Each arm of a serving robot bolts to the mast at the shoulder, and any arm must fit any mast without adjustment. Design the arm's side of that joint. The datum is the middle of the bolted face, x fore and aft, y up.

- The mast's flange is 64 x 48 x 6 mm. It has 6.6 mm holes at (±23, ±15), a 5.05 mm round hole at one end of the middle line, x = 23 from the centre, and a slot 5.05 high and 6 long at the other.
- M6 x 12 screws come from the mast's side.
- The arm's steel tube, 30 mm across with a 2 mm wall, is welded to the middle of the outer face.
- Worst load: 57 N m about the joint's axis, and 130 N acting 37 mm outboard.
- The tray's front edge is 478 mm away.
- 600 a year.

The mast's hole and slot call for two 5 mm dowels: one locates the arm, the other only stops it turning. I press them into this flange, in holes reamed to 4.97 mm, 46 mm apart. If the screws' grip is ignored, the more heavily loaded dowel carries 57,000 / 46 + 130 / 2 = 1,304 N, or 66 MPa of shear. The 0.05 mm of play in hole and slot lets the tray's front edge move by about 0.5 mm up or down from its middle position, 1 mm in all, before the screws are tightened.

The plate is S235, since the arm's tube is welded to it, and it is laser-cut to the mast flange's 64 × 48 mm outline with 8 mm corners. It is 6 mm thick. An M6 x 12 screw passes 6 mm of mast flange and fills the other 6 mm with thread, so it ends flush. The four M6 holes are tapped here because the outer face disappears inside the arm, where no spanner could hold a nut.

The model, in FreeCAD:

```python
"""Arm flange."""

import FreeCAD as App
import Part
from FreeCAD import Vector

FLANGE, FLANGE_T, FLANGE_SCREWS = (64, 48), 6, (46, 30)
BOTH = (1, -1)


def grid(size, centre=(0, 0)):
    return [(centre[0] + sx * size[0] / 2, centre[1] + sy * size[1] / 2) for sx in BOTH for sy in BOTH]


def rounded_block(length, width, height, radius):
    """A block centred on the origin in X and Y, with rounded upright edges."""
    block = Part.makeBox(length, width, height, Vector(-length / 2, -width / 2, 0))
    upright = [e for e in block.Edges if abs(e.BoundBox.ZLength - height) < 0.001]
    return block.makeFillet(radius, upright)


def plate(blank, t, *holes):
    """A flat piece with groups of round holes (places, diameter)."""
    drills = [Part.makeCylinder(d / 2, t + 2, Vector(x, y, -1)) for spots, d in holes for x, y in spots]
    return blank.cut(drills)


DOWELS = [(s * FLANGE_SCREWS[0] / 2, 0) for s in BOTH]
DOWEL_PRESS = 4.97

result = plate(rounded_block(*FLANGE, FLANGE_T, 8), FLANGE_T, (grid(FLANGE_SCREWS), 6), (DOWELS, DOWEL_PRESS))
Part.show(result)
```
